- What it does: ends the swing of a motor-driven test head hinge if a sensor fails. There is one at each end of travel.
- Datum: the face of the steel plate that carries it, 25 mm thick.
- What lands on it: a 30 mm round steel dog, its axis square to the plate, reaching from 18 to 56 mm above the datum.
- The gear that carries the dog turns 56 mm above the datum.
- A bought urethane buffer, 15 mm diameter × 10 mm with an M4 stud, must meet the dog 3 mm before steel does.
- Load: 40 kN along the plate, from the drive's peak and the head's weight together.
- 120 a year.

Steel has to take the 40 kN, with the buffer only softening the arrival. The buffer therefore sits in a pocket 7 mm deep and stands 3 mm proud. The pocket is 18 mm wide, so the rubber has room to bulge. Beyond it the dog lands on about 19 mm of plain face.

The block is C45 bar, 74 × 30 × 54 mm, which leaves 2 mm to the gear. A 12 mm hardened dowel takes the thrust: 40,000 / 113 = 354 MPa in shear.

The load acts about 44 mm above the plate and tries to tip the block over its far edge. Two M12 screws hold it down, one each side of the dowel. The one nearer the dog pulls about 36 kN, against 82 kN proof for class 12.9. Sawn bar needs only drilling, reaming, counterboring and tapping.

CAD program (OpenSCAD, mm):

```openscad
// Stop block.

$fn = 96;
eps = 0.5;

PITCH = [[3, 0.5], [4, 0.7], [5, 0.8], [6, 1], [8, 1.25], [10, 1.5], [12, 1.75], [16, 2], [20, 2.5]];  // ISO 261 coarse
TAP_DRILL = [[3, 2.5], [4, 3.3], [5, 4.2], [6, 5], [8, 6.8], [10, 8.5], [12, 10.2], [16, 14], [20, 17.5]];
SHEAR_DOWEL = 12;
SHEAR_DOWEL_HOLE = SHEAR_DOWEL - 0.02;

STOP_SIZE = [74, 30, 54];
STOP_SCREW_XS = [28, 62];
STOP_DOWEL_X = 45;
BUFFER_SEAT = [18, 7];  // counterbore (d, depth)
BUFFER_HEIGHT = 26;

// A blind tapped hole along +z. It ends in the drill's point.
module tapped_hole(d, depth) {
    core = lookup(d, TAP_DRILL);
    core_depth = depth + 3 * lookup(d, PITCH);
    tip = core_depth + core / 2 / tan(59);
    rotate_extrude()
        polygon([
            [0, -eps], [d / 2, -eps], [d / 2, depth],
            [core / 2, depth], [core / 2, core_depth], [0, tip]
        ]);
}

length = STOP_SIZE[0];
width = STOP_SIZE[1];
height = STOP_SIZE[2];

difference() {
    translate([0, -width / 2, 0])
        cube([length, width, height]);

    for (x = STOP_SCREW_XS)
        translate([x, 0, 0])
            tapped_hole(12, 23);

    translate([STOP_DOWEL_X, 0, -eps])
        cylinder(d = SHEAR_DOWEL_HOLE, h = height + 2 * eps);

    translate([0, 0, BUFFER_HEIGHT])
        rotate([0, 90, 0]) {
            tapped_hole(4, BUFFER_SEAT[1] + 10);
            translate([0, 0, -eps])
                cylinder(d = BUFFER_SEAT[0], h = BUFFER_SEAT[1] + eps);
        }
}
```
